In a rack server a row of fans stands across the box under a removable cover. Air must not leak back over the fans.

- The cover's flat underside is 4.5 mm above the fans' plastic caps.
- At one place, 13 mm wide, cables pass between the fans; the filler there ends 6 mm below the cover.
- The free landing on the caps is 11 mm wide, between the fans' latches and a row of steel tabs; a finger notch at one end of each cap narrows it to 7 mm.
- The side walls are 436 mm apart.
- Pressure across the gap: up to 750 Pa.
- The cover is tilted 9° and drawn off by hand, often, and must close without force.
- Air up to 35 °C.
- 3,000 a year, one per server.

A soft strip that stays with the cover suits a lid that comes off often, so this is foam stuck to the cover's underside. It is a plain rectangle, cut with a steel-rule die.

The thickness is 6 mm. Over the caps it is squeezed to 4.5 mm, a quarter of its height. Over the cable gap it just touches the filler with no squeeze, which makes that the weakest 13 mm of the seal. Foam that comes out thin, or a cover that bows, opens a slot there. So the filler's designer is asked to make it 1.5 mm higher, to end 4.5 mm below the cover like the caps. The strip is drawn for that height, and needs no step of its own. The filler is foam too and shares the squeeze, so the strip is squeezed by less than a quarter there, but no slot opens until thin foam and bow together take up 1.5 mm.

It is 10 mm wide, to fit the 11 mm landing; at the finger notches only 7 mm of that bears. It is 434 mm long, which leaves 1 mm at each wall so that the ends don't drag when the cover tilts. Those two slots stay open. At 750 Pa air runs through them at about 36 m/s, so 2 × 1 × 6 mm = 12 mm² leaks at most 0.4 litres a second. One fan moves 61 litres a second in free air, so this can be borne.

The air pushes it sideways with 750 Pa × 434 × 4.5 mm = 1.5 N. The glued face of 4,340 mm² holds that easily.

The model, in FreeCAD:

```python
"""Lid seal. Foam under the cover, squeezed by a quarter on the fans' caps; drawn unsqueezed.

The origin lies at the middle of the box's front edge, on the underside of its floor.
Y points to the rear and Z up; the cover's underside is at Z = LID.
"""

import FreeCAD as App
import Part
from FreeCAD import Vector

T = 1
HEIGHT = 88
WALL = 219
INSIDE = WALL - T
LID = HEIGHT - T
FAN_ROWS = (269, 339)
SEAL_Y = (FAN_ROWS[0] - 11, FAN_ROWS[0] - 1)
LID_SEAL_T = 6

seal = Part.makeBox(
    2 * (INSIDE - T),
    SEAL_Y[1] - SEAL_Y[0],
    LID_SEAL_T,
    Vector(-(INSIDE - T), SEAL_Y[0], LID - LID_SEAL_T),
)

result = seal
Part.show(result)
```
